Between a robot joint's reducer and the next link, this piece passes 450 N m at up to 20 rpm, and 2,000 are needed a year. With z = 0 at the reducer's end face and the link at negative z, the reducer's 110 mm ring needs centring over 2 mm and takes twelve M5 screws on 100 mm, with sealing washers and 12 mm of grip; a 125 mm lip seal runs from z −5 to 1, a 42 mm seal, 4 mm wide, sits on the axis from z 0 to −4 round a 32 mm motor shaft that ends at z −5.4, and a cable tube of 27.94 mm is bonded in from z −6 to −10. The link's 125 mm socket has its shoulder at z −18 and its floor at z −20, with twelve radial M6 screws at z −12 that reach 11.7 mm in, a 3 mm dowel on 115 mm, and a floor that must seal.

Seal land, spigot and centring bores share one axis, so I turn the piece from 6061-T6 bar. The outside, 124.92 mm, is both the spigot and the lip seal's land. At 20 rpm the lip runs at only 0.13 m/s. Even so, bare aluminium is far softer than the 45 HRC or so that a lip seal needs, and the lip would wear a groove in it and leak. So I have the outside hard-anodised, 0.05 mm thick, which brings it to some 400 to 500 HV, or about 45 HRC. Half of the coat grows outward, so the outside is turned to 124.87 mm for a finished 124.92 mm. Under the lip it is then polished without spiral marks to Ra 0.2 to 0.8. The threads, bores and end faces are masked, and keep their sizes.

The thick ring outside the 84 mm cable pocket carries the torque to the reducer; the 10 mm web inside it only holds the small seal and the cable tube. The M5 screws sink into 9 mm counterbores and lie midway between the radial M6 threads, so the two rings of holes miss each other. At 450 N m each M5 takes 450 / (12 × 0.05) = 750 N.

The M6 threads are 13.5 mm deep, and their drill points stay about 2.5 mm from the cable pocket. At the tip an undercut step keeps an O-ring, which the socket's floor squeezes.

The model, in build123d:

```python
"""Large output flange. The origin lies further inside the joint: the reducer's end face, z = 0 in the brief, is at z = -71.5 here."""

import math
from collections import namedtuple
from functools import cache
from build123d import *

LEAD = 0.5  # lead-in chamfers
PLAY = 0.04  # pilots lie this much under their bores
GROOVE_DEPTH = 0.77
GROOVE_WIDTH = 1.45
DOVETAIL = 0.2
HEAD_SINK = 0.2
BAND_STEP = 1.5
DOWEL = 3
DOWEL_L = 12
DOWEL_PROUD = 4
SEAM_GAP, SINK = 0.5, 2  # air at a turning seam; how far a spigot passes its socket's shoulder
PILOT, REAR_PILOT, REAR_PLATE_T, REAR_BOSS = 2, 2.5, 5.5, 2.5
SHAFT_SEAL_W = 4
SEAL_RIB = 1.5
NOSE_ROOM = 2
CLIP_EDGE = 1.5
SEAL_WASHER_T = 1
BRAKE_SINK = 0.5
BOARD_T = 1.6
PAD_FITTED = 0.8
HEAT_PLATE_H = 6
HEAT_LAND = 8
TIE_DOWN = 3
POST_Y = 10.5
RING_RISE = 4
SENSOR_GAP = 1.4
SENSOR_PLUG_IN = 4.5
TRUNK_WIRE, WRIST_WIRE = 2.3, 1.5  # the harness: 2 and 0.75 mm2, finest-stranded, in FEP
POSTS = {TRUNK_WIRE: ("Trunk", 22), WRIST_WIRE: ("Wrist", 17)}  # the cable posts' names and lengths
SKIRT = 1.8
Seat = namedtuple("Seat", "kind x y turn drop")
PITCH = {2: 0.4, 2.5: 0.45, 3: 0.5, 4: 0.7, 5: 0.8, 6: 1, 8: 1.25}
TAP_DRILL = {2: 1.6, 2.5: 2.05, 3: 2.5, 4: 3.3, 5: 4.2, 6: 5, 8: 6.8}
CLEAR = {2: 2.4, 2.5: 2.9, 3: 3.4, 4: 4.5, 5: 5.5, 6: 6.6, 8: 9}
COUNTERBORE = {2.5: 5, 3: 6, 4: 7.5, 5: 9, 6: 10.5}
BEARINGS = {6701: (12, 18, 4), 6703: (17, 23, 4), 6705: (25, 32, 4), 6804: (20, 32, 7), 6805: (25, 37, 7), 6806: (30, 42, 7), 6807: (35, 47, 7), 6907: (35, 55, 10), 6908: (40, 62, 12)}


def sin(angle):
    return math.sin(math.radians(angle))


def cos(angle):
    return math.cos(math.radians(angle))


def circle(d, count, first=0.0):
    """Evenly spaced points on a pitch circle."""
    return [(d / 2 * cos(first + 360 * k / count), d / 2 * sin(first + 360 * k / count)) for k in range(count)]


class Size:
    """One size of joint: its named sizes, and the stations along its axis that follow from them."""

    def __init__(j, name, **sizes):
        j.name = name
        vars(j).update(sizes)
        j.front, j.rear, j.tail = BEARINGS[j.front_bearing], BEARINGS[j.rear_bearing], BEARINGS[j.tail_bearing]
        j.neck, j.nose_d, j.tube_d = j.seam - SEAM_GAP, j.nose_seal[0], j.tail[0] + 1
        j.rear_bore, j.chamber_d = j.stator_d - 3, j.d - 2 * j.wall
        j.deck_d, j.tube_seat = j.chamber_d - 2.5, j.tube_d + 2
        j.z_rim = j.rim + SKIRT / cos(j.rim_tilt)  # the housing's rim, inside the cap's bead
        j.z_socket = -j.face - j.seam  # the shoulder of the link that the output carries
        j.z_flange = j.z_socket - SINK
        j.z_collar = -j.face + j.seal_w + 1
        j.z_gear = j.z_collar - PILOT
        j.z_cross = j.z_gear + j.spline_w
        j.z_plate = j.z_gear + j.gear_w
        j.z_shelf = j.z_plate + j.plate_t
        j.z_clip = j.z_shelf - CLIP_EDGE - j.clip_t
        j.z_front = j.z_clip - j.front[2]  # the front bearing, between its rib and its circlip
        j.z_hub = j.z_front - SEAL_RIB - SHAFT_SEAL_W
        j.z_stack = j.z_shelf + 0.5 + j.coil
        j.z_pilot = j.z_stack + j.stack + j.coil + 0.5
        j.z_rear = j.z_pilot - REAR_BOSS  # the rear bearing reaches in between the coils' heads
        j.z_deck = j.z_pilot + REAR_PILOT
        j.z_brake = j.z_deck + REAR_PLATE_T
        j.z_recess, j.z_hub_seat = j.z_brake - BRAKE_SINK, j.z_brake + 5.5  # where the brake and the motor's code ring stand
        j.z_tail = j.z_brake + j.brake_w - 0.5
        j.z_code = j.z_brake + j.brake_w + RING_RISE
        j.z_encoder = j.z_code + SENSOR_GAP
        j.z_heat = j.z_encoder + BOARD_T
        j.z_guide = j.z_heat + 0.5  # the tail bearing
        j.z_drive = j.z_heat + HEAT_PLATE_H
        j.z_pad = j.z_drive - PAD_FITTED
        j.z_top = j.z_drive + BOARD_T
        j.z_web = j.z_gear - j.web
        j.z_head = j.z_web - 1.5  # the output tube's head
        j.z_nose_seal = j.z_gear - j.nose_seal[2]
        j.link_seat = j.neck_d / 2 - j.link_m - HEAD_SINK  # the radius at which the link screws bear
        j.link_grip = j.link_seat - j.spigot_d / 2
        j.band_d, j.code_hub = j.neck_d + BAND_STEP, j.tail_d + 5.5
        j.link_angles = [(k + 0.5) * 360 / j.link_n for k in range(j.link_n)]
        j.dowel_at = circle(j.dowel_pcd, 1, 90 + 90 / j.link_n)[0]
        j.gear_holes, j.gear_dowel = circle(j.gear_pcd, j.gear_n, 180 / j.gear_n), circle(j.gear_pcd, 1, 180)
        j.output_holes = circle(j.output_pcd, j.link_n)
        j.wave_holes = circle(j.wave_pcd, 4, 45)
        j.pillars = circle(j.pillar_pcd, j.pillar_n, 180 / j.pillar_n)
        j.plate_holes, j.plate_dowel = circle(j.plate_pcd, j.pillar_n, 180 / j.pillar_n + j.plate_turn), circle(j.plate_pcd, 1, 120)
        j.encoder_holes = [circle(j.pillar_pcd, 1, turn)[0] for turn in j.encoder_ears]
        j.brake_holes = circle(j.brake_d - 7, 3, 60)
        j.earth_at = circle(j.deck_d - 8.5, 1, j.earth_turn)[0]  # beyond the boards' flat, where a key reaches it
        j.post_at = circle(j.deck_d - 8.5, 1, math.degrees(math.asin(2 * POST_Y / (j.deck_d - 8.5))))[0]
        j.z_tie = j.z_brake + POSTS[j.wire][1] - TIE_DOWN
        rows = sorted({round(x) for x, _ in j.pillars})
        j.cap_pillars = [j.cap_pillar[rows.index(round(x))] for x, _ in j.pillars]  # longer where the cap is higher
        j.board_d, j.encoder_d, j.heat_rim = j.pillar_pcd + 7.8, j.motor_code + 4, j.pillar_pcd - HEAT_LAND
        j.sensor_plug_x = j.encoder_d / 2 - SENSOR_PLUG_IN


LARGE = Size(
    "Large", d=151, port_d=149, blend=7, face=76.5, seam=13, blue_w=8, band_w=26.5, rim=55, rim_tilt=18.5, cap_top=86, cap_edge=11, pillar_n=6, pillar_pcd=132,
    wall=4, cap_wall=2.5, glide_t=1.4, neck_d=146, spigot_d=125, spigot_play=0.08, throat_d=106, throat_t=5, cord=1.5, link_m=6, link_n=12, link_len=16, link_at=6, dowel_pcd=115,
    seal_d=145, seal_w=6, pocket_d=84, web=10, gear=32, ratio=120, gear_d=142, gear_w=42, spline_d=110, spline_w=14, flex_d=81, race_d=117, brim=4,
    gear_m=5, gear_n=12, gear_pcd=132, gear_len=45, output_m=5, output_pcd=100, output_len=35, output_grip=12, wave_m=4, wave_pcd=42, wave_len=16,
    plate_t=5, hub_d=72, plate_ring=120, clip_t=2, clip_w=5.5, clip_groove=65, front_bearing=6908, rear_bearing=6807, tail_bearing=6705, shaft_seal=(50, 58, SHAFT_SEAL_W), nose_seal=(32, 42, 4), head_d=52, shaft_bore=28, flats=32.5, tail_d=32, tube_bore=22,
    stator_d=115, stator_bore=72, stack=30, coil=6, plate_m=4, plate_pcd=126, plate_turn=15, plate_len=14, brake_d=88, brake_w=18, brake_m=3, brake_len=20,
    motor_code=86, output_code=55.5, encoder_ears=(60, 180, 300), board_bore=19, flat_x=61, lead_x=66, wire=TRUNK_WIRE, tube_wire=TRUNK_WIRE, motor_wire=3, swing=(80, 17, 0.2), crown=18.5, signal_arch=(20.5, 0), earth_turn=18.5, cap_pillar=(13, 19, 25),
    plugs={"port": Seat("Trunk plug", 27.5, 2, 0, 3), "tube": Seat("Trunk plug", 42, 22, 180, None), "motor": Seat("Power plug 6", 26, -16.5, 0, -14), "port signal": Seat("Signal plug", 51, 16, 0, 8.5),
           "tube signal": Seat("Signal plug", 24, 35, 0, None), "brake": Seat("Brake plug", 46.5, -30.5, 0, -26.5), "thermistor": Seat("Thermistor plug", 40, -29.5, 0, -24.5), "encoder": Seat("Encoder plug", 51, 26.5, 0, 12)},
    windows=[(20, 50, -34, 39), (44, 53.5, 10, 31.5)], rim_gap=36,
    rated=281, peak=450, motor_nm=(3.2, 5.0), amps=25, brake_nm=4, waves=4, preload=130,
    grams=dict(flexspline=230, spline=420, wave=260, outer=820, inner=760, stator=1020, rotor=330, brake=520, disc=45, motor_code=70, output_code=28, seal=45))
DOWN = (Align.CENTER, Align.CENTER, Align.MAX)


def chamfered(corners):
    """The corners (d, z) or (d, z, chamfer) of a half section, as points (r, z)."""
    plain, points = [Vector(c[0] / 2, c[1]) for c in corners], []
    for k, corner in enumerate(corners):
        ways = [plain[k - 1], plain[(k + 1) % len(plain)]] if len(corner) > 2 else []
        points += [plain[k] + (way - plain[k]).normalized() * corner[2] for way in ways] or [plain[k]]
    return [(p.X, p.Y) for p in points]


def section(corners):
    """A half section in the XZ plane, to revolve about Z."""
    return Face(Wire.make_polygon([(r, 0, z) for r, z in chamfered(corners)]))


def on_face(points, z, up=True):
    """Places on a face square to Z, their z axes pointing out of it."""
    return [Pos(x, y, z) * Rot(0 if up else 180, 0, 0) for x, y in points]


def round_about(angles, r, z):
    """Places round Z, their z axes pointing outward."""
    return [Rot(0, 0, a) * Pos(r, 0, z) * Rot(0, 90, 0) for a in angles]


def drill(places, d, depth):
    with Locations(*places):
        Cylinder(d / 2, depth, align=DOWN, mode=Mode.SUBTRACT)


def drilled_depth(m, thread):
    return thread + 3 * PITCH[m]


def tap(places, m, thread):
    """Blind tapped holes: the thread at its major diameter, the tap drill three pitches further."""
    drill(places, m, thread)
    drill(places, TAP_DRILL[m], drilled_depth(m, thread))


def thread_for(m, reach):
    """The depth of thread under a screw that reaches so far in."""
    return math.ceil(2 * (reach + 1.5 * PITCH[m])) / 2


def spigot_tip(j, z):
    """The end of a spigot at z, as corners: an undercut step keeps the stretched O-ring, which the socket's floor squeezes by 23%."""
    root, back = j.spigot_d - 2 * GROOVE_WIDTH * j.cord, z + GROOVE_DEPTH * j.cord
    return [(root + 2 * DOVETAIL * j.cord, z), (root, back), (j.spigot_d - j.spigot_play, back, 0.3)]


def spigot_seats(j, z):
    return round_about(j.link_angles, (j.spigot_d - j.spigot_play) / 2, z + j.link_at)


def link_thread(j):
    return thread_for(j.link_m, j.link_len - j.link_grip)


def spigot_holes(j, z, thread=link_thread):
    """The radial threads and the dowel hole of a spigot that points down, its socket's shoulder at z."""
    tap(spigot_seats(j, z), j.link_m, thread(j))
    dowel_hole(on_face([j.dowel_at], z - SINK, up=False), DOWEL_PROUD)


def dowel_hole(places, proud):
    drill(places, DOWEL - PLAY / 2, DOWEL_L - proud)


def output_flange_section(j):
    """Its outside is the output seal's land, hard-anodised and drawn at its finished size; inside it seats the seal on the motor shaft's nose."""
    seal, z = j.nose_seal[1], j.z_nose_seal
    return [(j.pocket_d, j.z_flange, LEAD), *spigot_tip(j, j.z_flange), (j.spigot_d - j.spigot_play, j.z_collar, 0.8), (j.spline_d + PLAY / 2, j.z_collar, LEAD), (j.spline_d + PLAY / 2, j.z_gear),
            (seal, j.z_gear, LEAD), (seal, z), (seal - 3, z), (seal - 3, z - NOSE_ROOM), (j.tube_seat, z - NOSE_ROOM), (j.tube_seat, j.z_web, LEAD), (j.pocket_d, j.z_web)]


@cache
def make_output_flange(j):
    with BuildPart() as flange:
        revolve(section(output_flange_section(j)), Axis.Z)
        front = on_face(j.output_holes, j.z_flange, up=False)
        drill(front, CLEAR[j.output_m], j.z_collar - j.z_flange)
        drill(front, COUNTERBORE[j.output_m], j.z_gear - j.output_grip + SEAL_WASHER_T - j.z_flange)
        spigot_holes(j, j.z_socket)
    return flange.part


result = make_output_flange(LARGE)
```
